- Carries a servo motor's rotor and drives the machine; 8,000 a year.
- Datum: the mounting face, positive into the motor.
- Drive end: 11 k6, reaching to -23 mm; 4 mm key, 15 mm long, flush with the end; M4 end thread.
- Bearings, 12 mm bore, 16.6 mm over the inner ring: at 7 to 15 mm and 120 to 128 mm, with extra internal clearance for a press fit.
- Rotor: three packs, bore 15.00 mm, filling 28.5 to 103.5 mm, each keyed by a 2 x 2 x 20 mm key at one common angle. A 3 mm ring, bore 14.98 mm, presses on at each end. All are pushed on from the rear.
- Encoder: stub with a 1:3 taper, 8 mm across at 138 mm, drawn in by a central M3 screw.
- Loads: 245 N radial at -11.5 mm, 7.02 N m, 6,600 rpm.

Everything is pressed on, so the diameters fall from one collar towards both ends. The collar, 17.5 mm, stops the rotor parts at 25.5 mm and takes the press's force. Behind it the 15.022 mm seat grips the packs; past that, 14.8 mm lets them slide on freely and leaves a shoulder for the rear bearing.

It is turned from heat-treated 42CrMo4 bar, so nothing warps in hardening afterwards, and the seats are ground. Journals of 12.005 mm grip the bearings without using up their clearance. Narrow reliefs at the shoulders let the grinding wheel run out.

The front relief, 11.6 mm across, is the weakest place in bending: 5,340 N mm / 153 mm³ = 35 MPa. At the keyway, taken as an 8.5 mm round, peak torque gives 58 MPa. Both are low for this steel.

Three 2 mm keyways lie in one line, milled in one setting. The tail carries the taper, 7 mm deep, and the M3 thread.

The model, in CadQuery:

```python
"""Shaft."""

import math
import cadquery as cq

PITCH = {2.5: 0.45, 3: 0.5, 4: 0.7}  # ISO metric coarse threads
DRILL_POINT = 140
LEAD_IN = 0.5
BEARING_BORE = 12
BEARING_W = 8
FRONT_BEARING_AT = 7
REAR_BEARING_AT = 120
END_D, END_L = 11, 23
END_CHAMFER = 0.7
END_THREAD = 10
CENTRE_D = 4.6
KEY_W = 4
KEYWAY_W, KEYWAY_L, KEYWAY_DEPTH = 3.97, 17, 2.5  # 4 N9 at its tight limit: the key is pressed in
LAND_AT = -1
SHOULDER_D = 14.8
COLLAR_D, COLLAR_L = 17.5, 4
CORE_BORE = 15
CORE_GRIP = 0.022  # p5 in shaved H6 bores: a pack holds 20 N m at the least, and stays under its yield
JOURNAL_GRIP = 0.005  # k5: about 0.011 of the bearings' C3 clearance is left
PACK_KEY_W = 2
PACK_KEY_L = 20
PACK_KEYWAY_W, PACK_KEYWAY_DEPTH = 1.98, 1.2  # 2 P9
RELIEF_W, RELIEF_DEPTH = 1, 0.2
TAIL_D, SHAFT_END = 11.6, 138
TAPER_D, TAPER_L, TAPER = 8, 7, 1 / 3
TAIL_THREAD = 15
STACK_AT = 28.5
STACK_L, STACKS = 25, 3
RING_L = 3
CORE_L = STACKS * STACK_L
STACK_END = STACK_AT + CORE_L
PACK_MIDDLES = [STACK_AT + STACK_L * (k + 0.5) for k in range(STACKS)]
COLLAR_END = STACK_AT - RING_L
SEAT_END = STACK_END + RING_L + 1


def tan(degrees):
    return math.tan(math.radians(degrees))


def round_body(points):
    """The round body revolved about Z from the half section (radius, z)."""
    return cq.Workplane("XZ").polyline(points).close().revolve(360, (0, 0, 0), (0, 1, 0))


def tapped_hole(d, thread):
    """A blind tapped hole down from z = 0: the thread, three pitches of core hole, the drill's point."""
    core, depth = (d - PITCH[d]) / 2, thread + 3 * PITCH[d]
    return round_body([(0, 0), (d / 2, 0), (d / 2, -thread), (core, -thread), (core, -depth), (0, -depth - core / tan(DRILL_POINT / 2))])


def shaft_profile():
    """The shaft's outside (radius, z) from the drive end to the tail, without its reliefs."""
    end, journal, shoulder, collar, seat = END_D / 2, (BEARING_BORE + JOURNAL_GRIP) / 2, SHOULDER_D / 2, COLLAR_D / 2, (CORE_BORE + CORE_GRIP) / 2
    front, rear = FRONT_BEARING_AT + BEARING_W, REAR_BEARING_AT + BEARING_W + 0.5
    return [(end - END_CHAMFER, -END_L), (end, END_CHAMFER - END_L), (end, LAND_AT), (journal, LAND_AT + 0.5), (journal, front), (shoulder, front), (shoulder, COLLAR_END - COLLAR_L - 1.5),
            (collar, COLLAR_END - COLLAR_L), (collar, COLLAR_END), (seat, COLLAR_END), (seat, SEAT_END), (shoulder, SEAT_END + 1), (shoulder, REAR_BEARING_AT), (journal, REAR_BEARING_AT),
            (journal, rear), (TAIL_D / 2, rear + 1), (TAIL_D / 2, SHAFT_END - LEAD_IN), (TAIL_D / 2 - LEAD_IN, SHAFT_END)]


RELIEFS = [(BEARING_BORE, FRONT_BEARING_AT + BEARING_W - RELIEF_W), (CORE_BORE, COLLAR_END), (BEARING_BORE, REAR_BEARING_AT)]  # run-outs for the grinding wheel
TAPER_SMALL = TAPER_D - TAPER_L * TAPER
PACK_KEY_AT = CORE_BORE / 2 - PACK_KEYWAY_DEPTH

shaft = round_body([(0, -END_L), *shaft_profile(), (0, SHAFT_END)])
for d, z in RELIEFS:
    shaft = shaft.cut(round_body([(d / 2 - RELIEF_DEPTH, z), (d, z), (d, z + RELIEF_W), (d / 2 - RELIEF_DEPTH, z + RELIEF_W)]))

end_hole = tapped_hole(4, END_THREAD).rotate((0, 0, 0), (1, 0, 0), 180).translate((0, 0, -END_L))
centre = round_body([(0, -END_L), (CENTRE_D / 2, -END_L), (0, CENTRE_D / 2 / tan(30) - END_L)])
shaft = shaft.cut(end_hole).cut(centre)

floor = SHAFT_END - TAPER_L
taper = round_body([(0, SHAFT_END), (TAPER_D / 2, SHAFT_END), (TAPER_SMALL / 2, floor), (0, floor - TAPER_SMALL / 2 / tan(DRILL_POINT / 2))])  # 1:3 taper for the encoder
shaft = shaft.cut(taper).cut(tapped_hole(3, TAIL_THREAD).translate((0, 0, SHAFT_END)))

keyway = (
    cq.Workplane("YZ")
    .workplane(offset=END_D / 2 - KEYWAY_DEPTH)
    .center(0, -END_L)
    .slot2D(2 * KEYWAY_L, KEYWAY_W, 90)
    .extrude(KEY_W)
)
pack_keyways = (
    cq.Workplane("YZ")
    .workplane(offset=PACK_KEY_AT)
    .pushPoints([(0, z) for z in PACK_MIDDLES])
    .slot2D(PACK_KEY_L, PACK_KEYWAY_W, 90)
    .extrude(PACK_KEY_W)
)

result = shaft.cut(keyway).cut(pack_keyways)
```
